Inside each wing of a drone, 240 mm out from the centreline, a rib supports the skins and steadies the end of a tube. The yearly need is 120.

All positions are from the leading edge at the centreline, x aft and z up. The aerofoil here starts at x 4 with a chord of 350 mm, NACA four-digit form, 13% thick, with 8% camber at half chord. The skins are 0.5 mm thick. A tube occupies the first 9 mm behind the leading edge.

A 32 mm sleeve passes at x 100, z 20.5. A 22 mm tube ends just beyond the rib at x 222, z 26, and pushes up or down with 500 N. A 4 mm spar web crosses at x 254; its own slot comes up from below to z 18. Power cables and a signal lead pass between x 140 and 180, near z 26.

Keep it light; the wing sees damp and -20 to 45 °C.

Low weight and exact bores are the point here, and the part is flat. Laser-cut 4 mm plywood, sealed, suits that and bonds to the skins along both edges.

Bores of 32.2 and 22.2 mm leave 0.2 mm for adhesive on sleeve and tube. The tube's 500 N gives 500 / (22 x 4) = 5.7 MPa on the wood.

Two windows take out what is not needed, from x 36 to 76 and from x 124 to 202. Both keep a 6 mm flange along each skin and about 8 mm of wood beside the bores. The larger one also lets the cables through, so no separate hole is needed.

The spar web drops into a 4.2 mm slot, open at the top down to z 18. The two slots lock together and stand the rib square.

CAD program (CadQuery, mm):

```python
"""Inner rib."""

import math
import cadquery as cq

GLUE = 0.15  # bond line
SEAM = 0.09  # each half of a shell stands so far off its parting plane
SNUG = 0.2
PLY = 4
INNER_SKIN = 0.5
WING_PLAN = (372, 0.017, -0.076, 0.13, 0.08, 0.01, INNER_SKIN)  # a high-lift section with one nose radius; it stalls near 18.4 m/s at 35 kg, and 16.5 unloaded
RIB_NOSE, RIB_FLANGE = 12, 6  # a rib begins so far behind the leading edge, and its windows leave so much
MAIN_SPAR = (100, 20.5)
REAR_SPAR = (222, 26)
REAR_TUBE = (22, 1.5)
WING_SLEEVE = (32, 0.8)
SPAR_WEBS = {"inner": (254, 18), "outer": (118, 20)}  # x, and the height at which web and ribs are halved into each other
INNER_RIB_Y = (240, 342, 470)


def steps(first, last, count):
    return [first + (last - first) * k / (count - 1) for k in range(count)]


def foil_at(plan, y):
    chord, lead, trail, thick, camber, blunt, skin = plan
    chord += (trail - lead) * y
    return lead * y, chord, thick * chord, camber * chord, skin, blunt * y


def foil_height(foil, x, up):
    """A NACA four-digit section, cambered most at half its chord, with a blunt trailing edge: the upper (1) or lower (-1) face at x."""
    lead, chord, thick, camber, edge, blunt = foil
    s = min(max((x - lead) / chord, 0), 1)
    half = 5 * thick * (0.2969 * math.sqrt(s) - 0.126 * s - 0.3516 * s**2 + 0.2843 * s**3 - 0.1036 * s**4) + edge * s + blunt * math.sqrt(s) * (1 - s) ** 14
    return camber * 4 * s * (1 - s) + up * half


def skin_z(plan, x, y, up, inset=0):
    """Height of a panel's skin over a point of its plan."""
    foil = foil_at(plan, y)
    slope = foil_height(foil, x + 0.5, up) - foil_height(foil, x - 0.5, up)
    return foil_height(foil, x, up) + up * (SEAM - inset * math.hypot(1, slope))


def rib_side(plan, y, first, last, up, thick=PLY, count=13, inset=GLUE):
    """Points along the upper (1) or lower (-1) side of what fits between a panel's skins, for an upright plate at y."""
    along = [first + (last - first) * s**1.5 for s in steps(0, 1, count)]
    return [(x, up * min(up * skin_z(plan, x, y + d, up, plan[-1] + inset) for d in (-thick / 2, thick / 2))) for x in along]


def chord_rib(plan, y):
    lead, chord = foil_at(plan, y)[:2]
    lower, upper = [rib_side(plan, y, lead + RIB_NOSE, lead + chord - 22, up) for up in (-1, 1)]
    return (
        cq.Workplane("XY")
        .spline(lower)
        .lineTo(*upper[-1])
        .spline(upper[-2::-1], includeCurrent=True)
        .close()
        .extrude(PLY / 2, both=True)
    )


def corner_at(side, up, x, radius):
    """Where a corner arc centred at x touches a window's side: the fraction of its length, and the height of the centre."""
    low, high = 0.0, 1.0
    for _ in range(50):
        middle = (low + high) / 2
        if side.positionAt(middle).x + up * radius * side.tangentAt(middle).y < x:
            low = middle
        else:
            high = middle
    return low, side.positionAt(low).y - up * radius * side.tangentAt(low).x


def rib_window(plan, y, first, last, radius=5):
    """Leaves a flange along each skin."""
    edges = []
    front, rear = [], []
    for up in (-1, 1):
        points = rib_side(plan, y, first, last, up, count=4, inset=RIB_FLANGE)
        side = cq.Edge.makeSpline([cq.Vector(*p) for p in points])
        start, front_z = corner_at(side, up, first + radius, radius)
        end, rear_z = corner_at(side, up, last - radius, radius)
        side = side.trim(side.paramAt(start), side.paramAt(end))
        front.append(cq.Vector(first, front_z))
        rear.append(cq.Vector(last, rear_z))
        edges += [
            cq.Edge.makeTangentArc(side.startPoint(), side.tangentAt(0) * -1, front[-1]),
            side,
            cq.Edge.makeTangentArc(side.endPoint(), side.tangentAt(1), rear[-1]),
        ]
    lower, upper = edges[:3], edges[3:]
    outline = cq.Wire.assembleEdges(
        lower + [cq.Edge.makeLine(*rear)] + upper[::-1] + [cq.Edge.makeLine(*front[::-1])]
    )
    return cq.Workplane("XY").add(outline).toPending().extrude(PLY, both=True)


def bore(point, d):
    return cq.Workplane("XY").center(*point).circle(d / 2).extrude(PLY, both=True)


def halving(panel):
    """A rib's slot for the spar web, open at the top."""
    x, z = SPAR_WEBS[panel]
    return cq.Workplane("XY").center(x, z + 30).rect(PLY + SNUG, 60).extrude(PLY, both=True)


y = INNER_RIB_Y[0]

result = (
    chord_rib(WING_PLAN, y)
    .cut(bore(MAIN_SPAR, WING_SLEEVE[0] + SNUG))
    .cut(halving("inner"))
    .cut(rib_window(WING_PLAN, y, 36, 76))
    .cut(rib_window(WING_PLAN, y, 124, 202))
    .cut(bore(REAR_SPAR, REAR_TUBE[0] + SNUG))
)
```
